The left wing of a small reconnaissance aeroplane needs its roll control surface, 60 a year. Distances run outboard from the inner end of the wing's opening and aft from the hinge line.

- Opening: 370 mm long.
- Wing thickness at the hinge: 11.5 mm at the inner end, 9 mm at the outer.
- The wing's trailing edge lies 42 mm behind the hinge at the inner end and 31 mm at the outer.
- Hinge: a flexible tape 10 mm wide, 0.3 mm thick and 368 mm long, bonded flush in the upper skin, half on the wing and half on this part.
- Travel: 20° up, 12° down.
- Horn: 1.5 mm thick, at 50 mm. Its foot lies 3 to 9.5 mm aft, and its rod hole 15.5 mm below the hinge.
- Air load 0.06 N m about the hinge; 0.42 N m if the servo stalls.
- Skins reach 60 °C in the sun.

A long, thin surface driven near one end must resist twist, so I make it a closed box: 0.8 mm skins with a 1 mm web in front, printed as one piece in PA12. It is 368 mm long, which leaves 1 mm at each end.

The hinge is at the top, so moving down closes the gap below. The front face therefore slopes back by 12°, starting 0.3 mm behind the hinge line. Moving up only opens the gap.

Under the tape the upper skin is recessed, with 1 mm of nylon left below, so the tape lies flush and has a firm bed.

At the horn a solid block 5 mm wide joins both skins. A slot of 6 x 1.8 mm in it takes the horn's foot with glue all round, and spreads the rod's pull into both skins. The slot starts 3.65 mm behind the hinge line, which leaves 1 mm of nylon between it and the sloping front face at the lower skin. A slot for the whole foot would start at 2.85 mm and leave only 0.2 mm there, which is too thin to print soundly and may let glue into the hinge gap. I therefore ask the horn's designer to take 0.8 mm off the front of this horn's foot, which then lies 3.8 to 9.5 mm aft. The inner ribs and both ends have 4 mm holes in line, through which the loose powder leaves.

The part in CadQuery (millimetres):

```python
"""Aileron left.

x runs aft from the hinge line, and z up from the upper skin above it; the hinge lies 0.2 below that skin.
y starts at the aeroplane's middle. The part is built for the right wing, where the opening's inner end is at y = 550, and mirrored at the end, which brings it to y = -550.
"""

import math
import cadquery as cq

GLUE = 0.15
LOOSE = 0.3
HORN_T, HORN_DEPTH, HORN_FOOT = 1.5, 10, (3.8, 9.5)  # the foot is trimmed by 0.8 in front, which leaves 1 mm of nylon ahead of its slot
TAPE_W = 10
TAPE_T = 0.3
HINGE_GAP = 0.3
AILERON_SLOPE = 9.5  # of the skin under the tape
WING_THICK, WING_CAMBER, SKIN, EDGE_T = 0.125, 0.03, 0.8, 1  # section
WING_PLAN = [(50, -136, 56), (750, -116, 36), (972, -90, 30)]  # y, leading edge, trailing edge
PANEL_JOINTS = (400, 750)  # three panels a side, to fit the printer
RIB_T, RIBS = 1, (265, 335, 470, 680, 830)
SPAR_Y = (70, 900)
SPAR_SLIP = 4  # nylon grows with heat and carbon doesn't: the spar is bonded along the sleeve only, and may slide so far each way in the ribs beyond
END_RIB_Y = SPAR_Y[1] - 2 * SPAR_SLIP
AILERON_Y = (550, 920)
AILERON_DEPTH = 0.2
AILERON_DOWN = 12
AILERON_ROD_Y, AILERON_ARM = 600, 15.5


def pad(x, y, z):
    """A block between two values on each axis."""
    return (
        cq.Workplane("XY")
        .box(x[1] - x[0], y[1] - y[0], z[1] - z[0], centered=False)
        .translate((x[0], y[0], z[0]))
    )


def hinge_prism(corners, span):
    """An outline in x and z from the hinge line, extruded along y."""
    return (
        cq.Workplane("XZ", origin=(0, span[1], -AILERON_DEPTH))
        .polyline(corners)
        .close()
        .extrude(span[1] - span[0])
    )


def on_tape(block):
    """Tilts a block at the origin to the skin under the hinge tape."""
    return block.rotate((0, 0, 0), (0, 1, 0), AILERON_SLOPE).translate((0, 0, -AILERON_DEPTH))


def foil_heights(s, chord, thick, camber):
    """Height of the camber line and half thickness at the fraction s of the chord: a four-digit section with a blunt trailing edge."""
    half = 5 * thick * chord * (0.2969 * math.sqrt(s) - 0.126 * s - 0.3516 * s ** 2 + 0.2843 * s ** 3 - 0.1036 * s ** 4) + EDGE_T / 2 * s
    return camber * chord * (1 - ((s - 0.4) / (0.4 if s < 0.4 else 0.6)) ** 2), half


def foil(y, x0, x1, thick, camber=0.0, z0=0.0, wall=0.0):
    """A section across Y; with a wall, the room inside it."""
    chord, last = x1 - x0, 1.0
    while wall and foil_heights(last, chord, thick, camber)[1] < wall + 0.3:
        last -= 0.002

    def spot(t, side):
        middle, half = foil_heights(last * t * t, chord, thick, camber)
        return cq.Vector(x0 + chord * last * t * t, y, z0 + middle + side * half)

    edges = []
    for side in (1, -1):
        spots = [spot(0, side) + cq.Vector(wall, 0, 0)]
        for t in (k / 10 for k in range(1, 11)):
            along = (spot(t, side) - spot(t - 0.001, side)).normalized()
            spots.append(spot(t, side) + cq.Vector(along.z, 0, -along.x) * (side * wall))
        ways = [
            cq.Vector(0, 0, spots[1].z - spots[0].z),
            (spots[-1] * 3 - spots[-2] * 4 + spots[-3]) * 0.5,
        ]
        edges.append(cq.Edge.makeSpline(spots, tangents=ways, parameters=list(range(11)), scale=False))
    upper, lower = edges
    return cq.Wire.assembleEdges([upper, cq.Edge.makeLine(upper.endPoint(), lower.endPoint()), lower])


def wing_row(y):
    """The wing's section at y, lowered so that the upper skin passes through the frame's y axis."""
    a, b = WING_PLAN[:2] if y <= WING_PLAN[1][0] else WING_PLAN[1:]
    x0, x1 = (u + (v - u) * (y - a[0]) / (b[0] - a[0]) for u, v in zip(a[1:], b[1:]))
    return y, x0, x1, WING_THICK, WING_CAMBER, -sum(foil_heights(-x0 / (x1 - x0), x1 - x0, WING_THICK, WING_CAMBER))


def wing_heights(x, y):
    _, x0, x1, thick, camber, z0 = wing_row(y)
    middle, half = foil_heights((x - x0) / (x1 - x0), x1 - x0, thick, camber)
    return z0 + middle, half


def wing_body(wall=0.0):
    """The stretch of the wing that holds the aileron."""
    sections = [foil(*wing_row(y), wall=wall) for y in (450, 750, 972)]
    return cq.Workplane(obj=cq.Solid.makeLoft(sections, True))


def hinge_wedge(throw, grow=0.0):
    """What a control surface may fill behind its hinge line, seen along it; the bevel lets it swing away from the taped skin."""
    front = HINGE_GAP + grow
    return [(front, 0), (front, 20), (90, 20), (90, -20), (front + 20 * math.tan(math.radians(throw)), -20)]


def wing_room():
    """The room between the skins, less ribs and the walls of the aileron's hinge."""
    room = wing_body(SKIN)
    for y, t in [*((y, RIB_T) for y in RIBS[3:]), (PANEL_JOINTS[1], 3 * RIB_T), (END_RIB_Y, 2)]:
        room = room.cut(pad((-150, 70), (y - t / 2, y + t / 2), (-30, 20)))
    for y in AILERON_Y:
        room = room.cut(pad((-1.3, 70), (y - 1.8, y + 1.8), (-30, 20)))
    nose, top, *_, heel = hinge_wedge(AILERON_DOWN, 1)
    room = room.cut(hinge_prism([(-1.3, 20), top, nose, heel, (-1.3, -20)], AILERON_Y))
    # thickens the skin under the hinge tape
    room = room.cut(on_tape(pad((-TAPE_W / 2 - 1.5, TAPE_W / 2 + 1.5), AILERON_Y, (-TAPE_T / 2 - 1, 5))))
    return room.cut(pad((0, HORN_FOOT[1] + 2), (AILERON_ROD_Y - 2.5, AILERON_ROD_Y + 2.5), (-30, 20)))


def make_aileron_right():
    tape_bed = on_tape(pad((-TAPE_W / 2 - LOOSE, TAPE_W / 2 + LOOSE), AILERON_Y, (-TAPE_T / 2, 5)))
    aileron = (
        wing_body()
        .cut(wing_room())
        .cut(tape_bed)
        .intersect(hinge_prism(hinge_wedge(AILERON_DOWN), (AILERON_Y[0] + 1, AILERON_Y[1] - 1)))
    )
    for y in (*AILERON_Y, PANEL_JOINTS[1], *RIBS[3:], END_RIB_Y):  # powder leaves through the ribs
        z = round(wing_heights(9, y)[0], 1)
        aileron = aileron.cut(cq.Workplane("XZ", origin=(9, y + 2.5, z)).circle(4 / 2).extrude(5))
    # the bonded foot of the horn
    horn_z = -AILERON_DEPTH - AILERON_ARM
    horn_slot = pad(
        (HORN_FOOT[0] - GLUE, HORN_FOOT[1] + GLUE),
        (AILERON_ROD_Y - HORN_T / 2 - GLUE, AILERON_ROD_Y + HORN_T / 2 + GLUE),
        (horn_z, horn_z + HORN_DEPTH + GLUE),
    )
    return aileron.cut(horn_slot)


part = make_aileron_right()

result = part.mirror("XZ")
```
